- Job: fixed internal gear and middle housing block of a 60 mm square planetary gearbox. 2,000 a year.
- Datum: the motor-side face, z = 0, and the axis. The output-side block sits at z = 19.
- Planets: three, 36 teeth, module 0.5, 20°, tips 19 mm across, on a 15 mm orbit, from z = 5.75 to 16.25. They roll on this part. Backlash 0.035 mm, of which the planet's teeth give 0.02.
- A 46 mm carrier turns inside.
- End blocks: each has a 51.98 mm spigot, 2.9 mm high.
- Four M4 screws pass through on a 59 mm circle, at 58.5° and every 90°. Two 4 mm spring pins sit on it at 119° and 299°.
- M5 screws with 8.5 mm heads run along the corners, at ±24.75 mm in x and y.
- Load: 222 N per mesh, twice that briefly; 40 N·m peak through the pins.

A 36-tooth planet on a 15 mm orbit needs a 48 mm pitch circle, so 96 teeth. Their tips, at 47 mm, clear the carrier by 0.5 mm a side.

With 15% uneven sharing, the flanks see about 440 MPa. 42CrMo4 tempered to 30 HRC bears about 720, so the teeth are cut in the housing block itself and nothing is hardened afterwards. The block is turned and milled from tempered bar, then broached. A broach needs a straight way through, and the 52 mm registers, 3 mm deep at each end, lie outside the 49.25 mm tooth roots and leave it open. They are ground from the finished teeth, so both end blocks centre on the gear.

Corner grooves with walls 18.5 mm from the middle give each M5 head 2 mm of room. They leave 0.8 mm beside the M4 holes, which is thin but carries only clamping. Nickel plating guards the steel from rust.

CAD program (CadQuery, mm):

```python
"""Ring gear body. Origin: the motor-side face."""

import math
import cadquery as cq

SIDE = 60
RING_H = 19
GROOVE_WALL, GROOVE_R, GROOVE_LIP = 18.5, 5, 1.5  # corner grooves for the heads of the mounting screws
EDGE = 0.3
SEAM = 0.2
M4_CLEAR = 4.5
SCREW_CIRCLE, SCREW_ANGLE = 59, 45 + 13.5
DOWEL_D = 4
DOWEL_ANGLE = 119
MODULE = 0.5
PRESSURE_ANGLE = 20
SUN_TEETH = 24
PLANET_TEETH = 36
RING_TEETH = SUN_TEETH + 2 * PLANET_TEETH
RING_THIN = 0.015
RING_PHASE = 180 / RING_TEETH
REGISTER_D = 52
REGISTER_DEPTH = 3


def polar(radius, angle):
    return radius * math.cos(math.radians(angle)), radius * math.sin(math.radians(angle))


SCREW_PLACES = [polar(SCREW_CIRCLE / 2, SCREW_ANGLE + 90 * k) for k in range(4)]
DOWEL_PLACES = [polar(SCREW_CIRCLE / 2, DOWEL_ANGLE + 180 * k) for k in range(2)]


def half_section(*corners):
    """A turned outline through (diameter, z) corners."""
    return cq.Workplane("XZ").polyline([(d / 2, z) for d, z in corners]).close()


def grooved_square(height):
    """The block that the three blocks share."""
    grooves = (
        cq.Workplane("XY")
        .rarray(2 * GROOVE_WALL + SIDE / 2, 2 * GROOVE_WALL + SIDE / 2, 2, 2)
        .rect(SIDE / 2, SIDE / 2)
        .extrude(height)
        .edges("|Z")
        .fillet(GROOVE_R)
    )
    return (
        cq.Workplane("XY")
        .rect(SIDE, SIDE)
        .extrude(height)
        .cut(grooves)
        .edges("|Z")
        .filter(lambda e: max(abs(e.Center().x), abs(e.Center().y)) > SIDE / 2 - EDGE)
        .fillet(GROOVE_LIP)
    )


def flank(teeth, thin):
    """(radius, degrees from the tooth's middle) along an involute flank, from its foot to the tip circle."""
    pitch, alpha = MODULE * teeth / 2, math.radians(PRESSURE_ANGLE)
    base = pitch * math.cos(alpha)
    at_base = (math.pi * MODULE / 2 - thin) / (2 * pitch) + math.tan(alpha) - alpha
    first, last = (math.sqrt(max((r / base) ** 2 - 1, 0.01)) for r in (pitch - MODULE, pitch + MODULE))
    rolls = [first + (last - first) * k / 4 for k in range(5)]
    return [(base * math.hypot(1, t), math.degrees(at_base - t + math.atan(t))) for t in rolls]


def gear_outline(teeth, thin, addendum=1, dedendum=1.25, phase=0):
    """A toothed outline with the middle of one tooth at the angle phase."""
    pitch, step, side = MODULE * teeth / 2, 360 / teeth, flank(teeth, thin)
    foot_r, foot_angle = side[0]
    outline = cq.Workplane("XY").moveTo(*polar(foot_r, phase - foot_angle))
    for at in (phase + k * step for k in range(teeth)):
        rising, falling = [polar(r, at - a) for r, a in side], [polar(r, at + a) for r, a in reversed(side)]
        outline = (
            outline.spline(rising[1:], includeCurrent=True)
            .threePointArc(polar(pitch + addendum * MODULE, at), falling[0])
            .spline(falling[1:], includeCurrent=True)
            .threePointArc(polar(pitch - dedendum * MODULE, at + step / 2), polar(foot_r, at + step - foot_angle))
        )
    return outline.close()


def ring_gaps():
    """The room inside the ring's teeth."""
    return gear_outline(RING_TEETH, -RING_THIN, addendum=1.25, dedendum=1, phase=RING_PHASE)


body = grooved_square(RING_H).faces("|Z").edges().chamfer(SEAM)

# registers for the spigots of the two end blocks
for face, way in ((0, 1), (RING_H, -1)):
    floor = face + way * REGISTER_DEPTH
    register = half_section(
        (0, face), (REGISTER_D + 2 * EDGE, face), (REGISTER_D, face + way * EDGE), (REGISTER_D, floor), (0, floor)
    ).revolve(360, (0, 0), (0, 1))
    body = body.cut(register)

# No quench follows the broach, so the ring stays round; its flanks carry 440 MPa at the rated torque and bear about 720.
body = body.cut(ring_gaps().extrude(RING_H))  # broached in tempered steel, not shaped and nitrided

body = body.faces(">Z").workplane(origin=(0, 0, RING_H)).pushPoints(SCREW_PLACES).hole(M4_CLEAR)
body = body.faces(">Z").workplane(origin=(0, 0, RING_H)).pushPoints(DOWEL_PLACES).hole(DOWEL_D)
body = (
    body.edges("%CIRCLE")
    .filter(lambda e: abs(e.radius() - DOWEL_D / 2) < 1e-4)
    .chamfer(EDGE)
)

result = body
```
